This is the long upright wall between a pallet shuttle's machinery and its lift linkage, 400 a year, one pattern for both sides. Measure along from its middle and up from the floor's top.

The end plates are 1,008 mm apart and the deck lies at 165. The 5 mm floor has 40.2 x 10.2 slots at ±300. The lift shaft comes down from above, ready built, to −385, 82 up. Its housing has an 80 mm spigot 9 long, and M10 screws on 112 x 64; it pushes up to 33 kN along the wall. A steady bearing's plate takes two M10 screws at −293.4, 26 and 138 up, and shifts 6 mm lengthwise with its spindle at −259.4. A 30 mm drive axle crosses at +380, 82 up. The deck's M5 screws are at −486, −143, 95 and 486. Two 6 mm cross walls are welded to its inner face, centred at −183 and 135. Cables pass at both ends, high and low. Keep it light.

Everything here is a flat outline with holes, so the wall is laser-cut from 10 mm S235, welded into the frame and powder coated with it. Tongues 40 mm wide and 4 deep locate it in the floor.

The lift shaft arrives complete, so its seat is an 80.4 mm slot open at the top. The housing's flange is screwed across the slot. The slot's sides run straight up from the shaft's axis, so only the lower 40 mm of the spigot's height beds in its round end. On the 8 mm behind the spigot's chamfer, 33 kN gives 33,000 / (40 x 8) = 103 MPa, under half of S235's yield of 235 MPa.

The steady plate's holes are slots with 6 mm of travel, and a 90 x 76 window clears its spindle. A 100 mm square window passes the drive axle and lets a hand in; a 155 x 100 one beside it gives more access. Two 120 mm square windows take out weight in the middle. The ends are notched 46 mm deep for cables. Ten millimetres of thickness also leaves metal round the M5 threads in the top edge.

The part in CadQuery (millimetres):

```python
"""Inner wall. y runs along it from its middle; z is 45 at the floor's top."""

import math
import cadquery as cq

LENGTH = 1070
RUN_Z = 67  # the rails' running faces
BELLY_Z = RUN_Z - 27
DECK_Z = 212
CLEAR = {3: 3.4, 4: 4.5, 5: 5.5, 6: 6.6, 8: 9, 10: 11, 12: 13.5, 16: 17.5}  # clearance holes, ISO 273
BUMPER_D = 18
FACE_Y = LENGTH / 2 - BUMPER_D
FASCIA_T = 2
PANEL_T = 3
DECK_T = 2
FLOOR_T = 5
WALL_T = 10
END_T = 8
FLOOR_Z = BELLY_Z + FLOOR_T
WALL_TOP = DECK_Z - DECK_T
END_Y = FACE_Y - FASCIA_T - PANEL_T - END_T  # inside of the end plates
TONGUE, TONGUE_PLAY = (40, FLOOR_T - 1), 0.2  # the walls stand in slots of the floor
TONGUES_Y = (-300, 300)
LIGHTENING_Z = (66, 186)  # windows in the walls round the battery
WALL_WAY = 46
WALL_WAY_Z = (140, 194)
BATTERY_Y = -24
BAY_SCREWS_Y = (BATTERY_Y - 119, BATTERY_Y + 119)
DECK_SCREW_Y, DECK_THREAD = 486, 10
WALL_SCREWS_Y = (-DECK_SCREW_Y, *BAY_SCREWS_Y, DECK_SCREW_Y)
LIFT_CHAIN = {"pitch": 19.05, "n1": 14, "n2": 23, "links": 32}


def pitch_radius(pitch, teeth):
    return pitch / 2 / math.sin(math.pi / teeth)


def chain_span(pitch, n1, n2, links):
    """Distance between the axes at which the chain closes, and the slope of its runs."""
    span = pitch * links / 4
    for _ in range(20):
        slope = math.asin((pitch_radius(pitch, n1) - pitch_radius(pitch, n2)) / span)
        wound = (n1 + n2) / 2 + (n1 - n2) * slope / math.pi
        span = (links - wound) * pitch / 2 / math.cos(slope)
    return span, slope


WHEEL_D = 120
WHEEL_Y = 380
AXLE_Z = RUN_Z + WHEEL_D / 2
UNIT_PCD = 100
TENSION = 6
LIFT_Y = -385
LIFT_MOTOR_Y = LIFT_Y + chain_span(**LIFT_CHAIN)[0]
STEADY_EAR_AT = (34, 56)
STEADY_SCREWS = [(LIFT_MOTOR_Y - STEADY_EAR_AT[0], AXLE_Z + s * STEADY_EAR_AT[1]) for s in (-1, 1)]
HOUSING_SPIGOT = (80, 9)
HOUSING_SCREWS = (112, 64)  # pitches, along the lane and up


def window(u, v, radius):
    """A block with rounded corners between pairs of limits, as thick as the wall."""
    return (
        cq.Workplane("YZ")
        .pushPoints([(sum(u) / 2, sum(v) / 2)])
        .rect(abs(u[1] - u[0]), abs(v[1] - v[0]))
        .extrude(WALL_T)
        .edges("|X")
        .fillet(radius)
    )


def about(middle, size):
    return middle - size / 2, middle + size / 2


def grid(u, v, du, dv):
    """Two or four spots about (u, v)."""
    return sorted({(a, b) for a in about(u, du) for b in about(v, dv)})


def tapped(d, depth, pitch):
    """A blind thread down from the origin, with the core hole three pitches deeper."""
    core = round(d - pitch + 0.01, 1)
    core_depth = depth + 3 * pitch
    point = core / 2 / math.tan(math.radians(59))
    return (
        cq.Workplane("XZ")
        .polyline([
            (0, 0),
            (d / 2, 0),
            (d / 2, -depth),
            (core / 2, -depth),
            (core / 2, -core_depth),
            (0, -core_depth - point),
        ])
        .close()
        .revolve(360, (0, 0), (0, 1))
    )


HOUSING_SPOTS = grid(LIFT_Y, AXLE_Z, *HOUSING_SCREWS)

wall = (
    cq.Workplane("YZ")
    .pushPoints([(0, (FLOOR_Z + WALL_TOP) / 2)])
    .rect(2 * END_Y, WALL_TOP - FLOOR_Z)
    .extrude(WALL_T)
    .pushPoints([(y, FLOOR_Z - TONGUE[1] / 2) for y in TONGUES_Y])
    .rect(*TONGUE)
    .extrude(WALL_T)
    .pushPoints([(LIFT_Y, AXLE_Z + DECK_Z / 2)])
    .slot2D(DECK_Z + HOUSING_SPIGOT[0] + 2 * TONGUE_PLAY, HOUSING_SPIGOT[0] + 2 * TONGUE_PLAY, 90)
    .cutBlind(WALL_T)
    .pushPoints(HOUSING_SPOTS)
    .circle(CLEAR[10] / 2)
    .cutBlind(WALL_T)
    .pushPoints(STEADY_SCREWS)
    .slot2D(TENSION + CLEAR[10] + 1, CLEAR[10] + 1)
    .cutBlind(WALL_T)
)

wall = wall.cut(window(about(LIFT_MOTOR_Y, 90), about(AXLE_Z, 76), 15))  # round the tail spindle's circlip
for y in ((-170, -50), (-22, 98)):
    wall = wall.cut(window(y, LIGHTENING_Z, 15))
for y in ((150, 305), about(WHEEL_Y, UNIT_PCD)):  # for hands, drivers and the drive axle
    wall = wall.cut(window(y, (78, 178), 15))
for end in (-1, 1):  # cable ways
    wall = wall.cut(window(about(end * END_Y, 2 * WALL_WAY), WALL_WAY_Z, 8))
    wall = wall.cut(window(about(end * END_Y, 2 * WALL_WAY), about(FLOOR_Z, 64), 8))

deck_thread = tapped(5, DECK_THREAD, 0.8)
for y in WALL_SCREWS_Y:
    wall = wall.cut(deck_thread.translate((WALL_T / 2, y, WALL_TOP)))

result = wall
```
